- Housing of the left drive unit's worm and spur gears. It also carries the wheel and the motor. One a year.
- Datum: wheel axis and worm plane; x forward, h up, z outboard; mm.
- Output shaft at x 0, h 0: 42 x 12 bearing at z 28 to 40, 35 x 7 seal outboard of it. Gear 105 diameter, z -30 to -15.
- Countershaft at x 63.75, h 0: 28 x 8 bearing at z 10 to 18. Worm wheel 58.5 diameter, 16 wide about z 0.
- Worm along x at h 35.1, z 0: 22 x 7 bearings at x 36 to 43 and 85 to 92; a 36 mm seal carrier enters from the front to x 100.
- Motor face at x 140, M5 at h 35.1 ±42, z ±24.
- Hung from a flat top at h 85, M6 at x 45 and 105, z -20 and 10.
- Lid joint at z -32; the lid holds the output shaft's other bearing, centred near z -35. The shaft sleeve's flange starts at z 51.
- Wheel load 1.9 kN on bumps, at z 90. Holds grease.

With one case a year, a casting would need a pattern or die and still need all its bores machined. I mill it from a 6061-T6 block, about 205 x 150 x 82 mm finished.

That asks for bores the cutter can reach. Both gear rooms and both bearing seats open toward the lid, each step smaller than the last. They can be bored in one clamping, which keeps the 63.75 mm centre distance true. The worm's bores are all cut from the motor face.

The wheel sits outside its bearings. With the other bearing in the lid at about z -35, the outer seat takes 1.9 × 125.5 / 69.5 = 3.4 kN. On 42 x 12 mm that is only 7 MPa. A 52 mm boss around it leaves a 5 mm wall.

The gear room is 109 mm across, 2 mm clear of the gear all round. Chamfered mouths lead in the output seal and the carrier's O-ring. Six M4 threads and two dowel holes locate the lid.

CAD program (CadQuery, mm):

```python
"""Left gear case. x forward, z outboard; y points down, so h is -y. It is drawn as the right case, with y up, and mirrored at the end."""

import cadquery as cq

SIDES = (-1, 1)  # both signs, for holes in pairs
B608 = (8, 22, 7, 12.5)
B6001 = (12, 28, 8, 17.1)
B6004 = (20, 42, 12, 27)
SPUR_M = 1.5
PINION_Z = 17
GEAR_Z = 68
WORM_Y = 35.1
COUNTER_X = SPUR_M * (PINION_Z + GEAR_Z) / 2
LID_FACE, GEAR_FLOOR, CASE_WEB, WHEEL_FLOOR, CASE_SIDE, FLANGE_SIDE, BOSS_END = -32, -13, -6, 10, 23, 32, 50
CASE_FRONT = 140
CASE_TOP = 85
BOSS_D = 52
GEAR_ROOM_D = 109
WHEEL_ROOM_D = 62
CARRIER_D = 36
CARRIER_X = 100
WORM_REAR = 43
OUTPUT_BEARING = 28
OUTPUT_SEAL_D = 35
LID_SCREWS = [(x, k * y) for x, y in ((-48, 36), (30, 52), (97, 17)) for k in SIDES]
LID_DOWELS = [(0, k * 60) for k in SIDES]
MOUNT_SCREWS = [(x, z) for x in (45, 105) for z in (-20, 10)]
MOTOR_SCREWS = [(a * 24, b * 42) for a in SIDES for b in SIDES]  # across, up


def outline(points):
    """A closed sketch through (u, v) or (u, v, corner radius)."""
    sketch = cq.Sketch().polygon([p[:2] for p in points + points[:1]])
    for p in points:
        if len(p) > 2:
            corner = cq.selectors.NearestToPointSelector((*p[:2], 0))
            sketch = sketch.reset().vertices(corner).fillet(p[2])
    return sketch.reset()


def slab(points, z0, z1):
    return cq.Workplane("XY").workplane(offset=z0).placeSketch(outline(points)).extrude(z1 - z0)


def disc(d, z0, z1, at=((0, 0),), plane="XY"):
    """Cylinders from z0 to z1 along the plane's normal."""
    return cq.Workplane(plane).workplane(offset=z0).pushPoints(at).circle(d / 2).extrude(z1 - z0)


LID_SCREW_DEPTH, DOWEL_DEPTH, MOUNT_DEPTH, MOTOR_SCREW_DEPTH = 15, 8, 17, 15
COUNTER, LEAD_IN = [(COUNTER_X, 0)], 1


def gear_case_blank():
    nose = [(CASE_FRONT, -15), (CASE_FRONT, CASE_TOP)]
    return (
        slab([(-65, -65, 64), (15, -65, 60), *nose, (30, CASE_TOP, 5), (30, 65, 11), (-65, 65, 64)], LID_FACE, CASE_WEB)
        .union(slab([(-29, -37, 28), (85, -37, 20), *nose, (30, CASE_TOP, 5), (30, 29, 11), (-29, 29, 28)], CASE_WEB, CASE_SIDE))
        .union(slab([(120, -23), *nose, (120, CASE_TOP)], CASE_SIDE, FLANGE_SIDE))
        .union(disc(BOSS_D, CASE_SIDE, BOSS_END))
    )


def make_right_gear_case():
    part = (
        gear_case_blank()
        # output shaft
        .cut(disc(GEAR_ROOM_D, LID_FACE, GEAR_FLOOR))
        .cut(disc(B6004[1] + 2, GEAR_FLOOR, OUTPUT_BEARING - 6))
        .cut(disc(B6004[1], GEAR_FLOOR, OUTPUT_BEARING + B6004[2]))
        .cut(disc(OUTPUT_SEAL_D, GEAR_FLOOR, BOSS_END))
        # countershaft
        .cut(disc(WHEEL_ROOM_D, LID_FACE, WHEEL_FLOOR, COUNTER))
        .cut(disc(B6001[1], WHEEL_FLOOR, WHEEL_FLOOR + B6001[2], COUNTER))
        .cut(disc(23, WHEEL_FLOOR, WHEEL_FLOOR + B6001[2] + 1, COUNTER))
    )
    # worm
    for d, x in ((17, WORM_REAR - B608[2] - 2), (B608[1], WORM_REAR - B608[2]), (CARRIER_D, CARRIER_X)):
        part = part.cut(disc(d, x, CASE_FRONT, [(WORM_Y, 0)], "YZ"))
    part = part.faces(">Z").edges(cq.selectors.RadiusNthSelector(0)).chamfer(LEAD_IN)
    part = part.faces(">X").edges("%CIRCLE").chamfer(LEAD_IN)
    return (
        part.cut(disc(4, LID_FACE, LID_FACE + LID_SCREW_DEPTH, LID_SCREWS))
        .cut(disc(4, LID_FACE, LID_FACE + DOWEL_DEPTH, LID_DOWELS))
        .cut(disc(6, -CASE_TOP, MOUNT_DEPTH - CASE_TOP, MOUNT_SCREWS, "XZ"))
        .cut(disc(5, CASE_FRONT - MOTOR_SCREW_DEPTH, CASE_FRONT, [(WORM_Y + up, across) for across, up in MOTOR_SCREWS], "YZ"))
    )


result = make_right_gear_case().mirror("XZ")
```
